- Four posts stand on the deck at the corners of a vehicle's two battery bays; 160 a year.
- Rear posts: a removable bar that steadies the battery's top rests on the post, 584 mm above the deck. Its 9 mm hole lies 12.7 mm ahead of the rear cover's inner face and 23 mm in from the side cover's.
- The rear cover fixes to the post through 6.6 mm holes, 107 and 487 mm above the deck and 23 mm in from the side cover.
- The 165 kg battery rolls out sideways past the post. Its rear face passes 29 mm ahead of the rear cover's inner face.
- Front posts carry a fixed plate at the same height, with more room around them.
- Allow 400 N at the top in any direction, from knocks.
- Bar and cover come off at each battery change.

The gap between the passing battery and the rear cover is 29 mm, and 25.4 mm square bar fills it with 3.7 mm to spare. The cover then lies flat on the post's rear face.

As a cantilever 584 mm high, the post sees 400 N × 0.584 m = 234 N m. Square to a face, on a section modulus of 2,730 mm³, that is 86 MPa. A knock across the corners meets only 1,930 mm³ and gives 121 MPa, about half the 235 MPa at which S235 yields. A 20 mm bar would reach 248 MPa that way, and begin to yield at its corners.

Sawn bar needs only a cut to 584 mm and three blind threads: an M8 in the top for the bar, 14 mm deep, and two M6 in the rear face for the cover. Threads in solid bar stand repeated battery changes, and nobody has to hold a nut. The foot is welded to the deck. The front posts are the same piece, with threads left unused, so the shop keeps one part for all four corners.

The model, in OpenSCAD:

```openscad
// Corner post.

$fn = 96;

T6 = 6.35;
PITCH = [[3, 0.5], [4, 0.7], [5, 0.8], [6, 1], [8, 1.25], [10, 1.5], [12, 1.75], [16, 2]];
CORE = [[3, 2.5], [4, 3.3], [5, 4.2], [6, 5], [8, 6.8], [10, 8.5], [12, 10.2], [16, 14]];
DECK_Z = 213;
POST = 25.4;
POST_SCREW_Z = [320, 700];
LATCH = [60, 18];
LATCH_Z = 813;
RING_TOP = LATCH_Z - LATCH[1] / 2 - 0.5;
FORE = [0, -90, 0];
DOWN = [180, 0, 0];
eps = 0.01;

// A tapped hole: the thread, three pitches of core hole, and the drill's point.
module blind_thread(d, depth) {
    core = lookup(d, CORE) / 2;
    deep = depth + 3 * lookup(d, PITCH);
    rotate_extrude()
        polygon([
            [0, -eps], [d / 2, -eps], [d / 2, depth],
            [core, depth], [core, deep], [0, deep + core / tan(59)]
        ]);
}

difference() {
    translate([-POST / 2, -POST / 2, 0])
        cube([POST, POST, RING_TOP - T6 - DECK_Z]);
    for (z = POST_SCREW_Z)
        translate([POST / 2, 0, z - DECK_Z])
            rotate(FORE)
                blind_thread(6, 11);
    translate([0, 0, RING_TOP - T6 - DECK_Z])
        rotate(DOWN)
            blind_thread(8, 14);
}
```
